- A leg for three toy models: it holds a gearbox over a stand, or over a boat, or walks as a puppy's front leg.
- Datum: centre of the foot's tip; x along the leg, y across, z through its thickness.
- Foot end: a 3 mm socket that takes 4.2 mm of foot and grips from 1.7 mm in. On the puppy, the foot stands on the table.
- Other end: a fixed 3 mm bar along z, at x = 34.1, y = 11. The leg is pushed on it along x.
- On stand and boat, that end lies in a slot 4.5 mm wide. On the stand, the slot ends at y = 1.9 where the leg enters it, at x = 23, and the leg leans on that end when a gearbox is pushed on.
- On the puppy, the body's underside is at x = 31.6. Past it is only a pocket from z = -2.3 to 0.5, with an end wall at y = 5.3.
- A gearbox is pushed on the foot with up to 40 N.
- 200,000 a year.

The bar lies 11 mm to the side of the foot, so the leg slants, and it widens toward the bar. It is 4.4 mm thick to fill the slot and stops at x = 31.6, where it bears on the puppy's body.

Beyond that, only the clip and a tab go on, 2.6 mm wide to fit the pocket. The tab starts at y = 5.4, close to the pocket's wall, and keeps the leg from swinging.

The clip has a 2.9 mm bore and a 2.7 mm mouth. A push on the foot acts 11 mm off the bar and loads the inner jaw. So a web 1.5 mm thick ties that jaw to the tab, and only the outer jaw springs, helped by a slit behind the bore.

The foot is a 3 mm peg with a round end, for socket and table alike. The leg is an ABS moulding, hollow at the back, so that its walls stay thin and cool evenly. Without draft, the walls of the hollow, 2.9 mm deep, and the leg's sides would drag in the mould. So both have 0.5° and narrow toward the leg's face, which keeps the walls at 1.1 mm. The mould parts along the open back and steps up to the middle of the foot. Clip and tab are fits, only 2.6 mm deep, and stay parallel.

The part in build123d (millimetres):

```python
"""Fork leg left."""

from math import radians, tan
from build123d import *

WALL = 1.1
THROUGH = 30
PEG = 3.0
LEAD_IN = 0.3
CLIP_D = 4.8
CLIP_REACH = 2.1
CLIP_SLIT_W = 1.0
CLIP_SQUEEZE, CLIP_MOUTH = 0.2, 2.6  # clip_bore's defaults; this leg's clip has FORK_SQUEEZE and FORK_MOUTH instead
LINK_CLIP_D = 5.4
LEG_T, LEG_EDGE, LEG_ROUND, FOOT_L, LEG_L = 4.4, 1.5, 2.0, 4.2, 31.6
ANKLE = [(FOOT_L, 2.0), (5.6, 3.05), (9.0, 4.8)]  # x and radius of the blend from foot to leg
FORK_LEG = [(FOOT_L, -1.8), (6.2, -2.4), (LEG_L, 4.1), (LEG_L, 14.8), (5.8, 2.8), (FOOT_L, 1.8)]
FORK_AT, FORK_W, FORK_NECK, FORK_SLIT, FORK_TAB = (34.1, 11.0), 2.6, 3.0, 4.8, (5.4, 7.5, 36.6)
FORK_WEB, FORK_SQUEEZE, FORK_MOUTH = 1.5, 0.1, 2.7  # a web ties the inner jaw to the tab, so that it bears a push on the foot
LEG_DRAFT, ROOT = 0.5, 0.3  # the leg's ends lean with the draft, so foot and fork start this deep inside them
PEG_LEG = [(FOOT_L, -1.8), (6, -2.6), (LEG_L, -2.1), (LEG_L, 9.5), (27, 8.9), (6, 3.0), (FOOT_L, 1.8)]
NOTCH_X = 27.0
NOTCH_Y = 3.3


def turned(profile, start, way):
    """A round feature: (radius, distance) points, revolved about a line."""
    with BuildPart() as part:
        with BuildSketch(Plane.XZ):
            Polygon((0, profile[0][1]), *profile, (0, profile[-1][1]), align=None)
        revolve(axis=Axis.Z)
    return Plane(start, z_dir=way).location * part.part


def rod(start, end, d, draft=0):
    way = Vector(end) - Vector(start)
    return turned([(d / 2, 0), (d / 2 - way.length * tan(radians(draft)), way.length)], start, way)


def round_peg(start, way, length, draft=0):
    """A peg with a ball end; one that lies in the mould's parting needs no draft."""
    with BuildPart() as part:
        add(rod((0, 0, 0), (0, 0, length), PEG, draft))
        fillet(part.edges().sort_by(Axis.Z)[-1], PEG / 2 - LEAD_IN)
    return Plane(start, z_dir=way).location * part.part


def clip_bore(at, angle, slit, squeeze=CLIP_SQUEEZE, mouth=CLIP_MOUTH):
    """Slit, bore, throat and flared mouth of a C-clip that opens toward angle."""
    with BuildSketch() as opening:
        Circle((PEG - squeeze) / 2)
        SlotCenterPoint((-slit / 2, 0), (CLIP_SLIT_W / 2 - slit, 0), CLIP_SLIT_W)
        half = [(0, mouth / 2), (1.1, mouth / 2), (CLIP_REACH, 1.65), (LINK_CLIP_D / 2 + 0.1, 2.0)]
        Polygon(*[(x, -y) for x, y in half], *half[::-1], align=None)
    return Pos(*at) * Rot(0, 0, angle) * opening.sketch


def leg_hollow(outline, wall):
    """The plan of the hollow in a leg's back. The branch for PEG_LEG, another leg of the kit, does nothing here."""
    with BuildSketch() as hollow:
        Polygon(*outline, align=None)
        offset(amount=-wall, kind=Kind.INTERSECTION)
        if outline is PEG_LEG:
            with Locations((NOTCH_X - wall, NOTCH_Y - wall)):
                Rectangle(THROUGH, THROUGH, align=Align.MIN, mode=Mode.SUBTRACT)
    return hollow.sketch


def leg_shell(outline):
    """A tapered leg, rounded on its outer face and hollow behind, with a round foot."""
    with BuildPart() as leg:
        with BuildSketch(Plane.XY.offset(-LEG_T / 2)):
            Polygon(*outline, align=None)
        extrude(amount=LEG_T)
        fillet(leg.edges().group_by(Axis.Z)[-1].filter_by(lambda e: e.bounding_box().size.X > 15), LEG_ROUND)
        # The sides get their draft after the rounding, which fails on leaning sides; the cut runs past both faces.
        with BuildSketch(Plane.XY.offset(-LEG_T / 2 - ROOT)):
            Polygon(*outline, align=None)
        extrude(amount=LEG_T + 2 * ROOT, taper=LEG_DRAFT, mode=Mode.INTERSECT)
        with BuildSketch():
            with BuildLine():
                ThreePointArc(*ANKLE)
                Polyline(ANKLE[-1], (ANKLE[-1][0], 6), (0, 6), (0, ANKLE[0][1]), ANKLE[0])
            make_face()
        revolve(axis=Axis.X, mode=Mode.SUBTRACT)
        with BuildSketch(Plane.XY.offset(-LEG_T / 2)):
            add(leg_hollow(outline, WALL))
        extrude(amount=LEG_T - LEG_EDGE, taper=LEG_DRAFT, mode=Mode.SUBTRACT)
        add(round_peg((FOOT_L + ROOT, 0, 0), (-1, 0, 0), FOOT_L + ROOT))
    return leg.part


y0, y1, end = FORK_TAB
with BuildPart() as leg:
    add(leg_shell(FORK_LEG))
    with BuildSketch(Plane.XY.offset(-LEG_T / 2)) as fork:
        with Locations(FORK_AT):
            Circle(CLIP_D / 2)
        with Locations((LEG_L - ROOT, FORK_AT[1])):  # the neck leaves the outer jaw free to spring
            Rectangle(FORK_AT[0] - LEG_L + ROOT, FORK_NECK, align=(Align.MIN, Align.CENTER))
        with Locations((LEG_L - ROOT, y0)):
            Rectangle(end - LEG_L + ROOT, y1 - y0, align=Align.MIN)
            Rectangle(FORK_WEB + ROOT, FORK_AT[1] - y0, align=Align.MIN)
        fillet(fork.vertices().group_by(Axis.Y)[0].sort_by(Axis.X)[-1], WALL)
    extrude(amount=FORK_W)
    with BuildSketch(Plane.XY.offset(-LEG_T / 2)):  # the slit runs on into the hollow, under the leg's face
        add(clip_bore(FORK_AT, 0, FORK_SLIT, FORK_SQUEEZE, FORK_MOUTH))
    extrude(amount=LEG_T - LEG_EDGE, mode=Mode.SUBTRACT)

result = leg.part
```
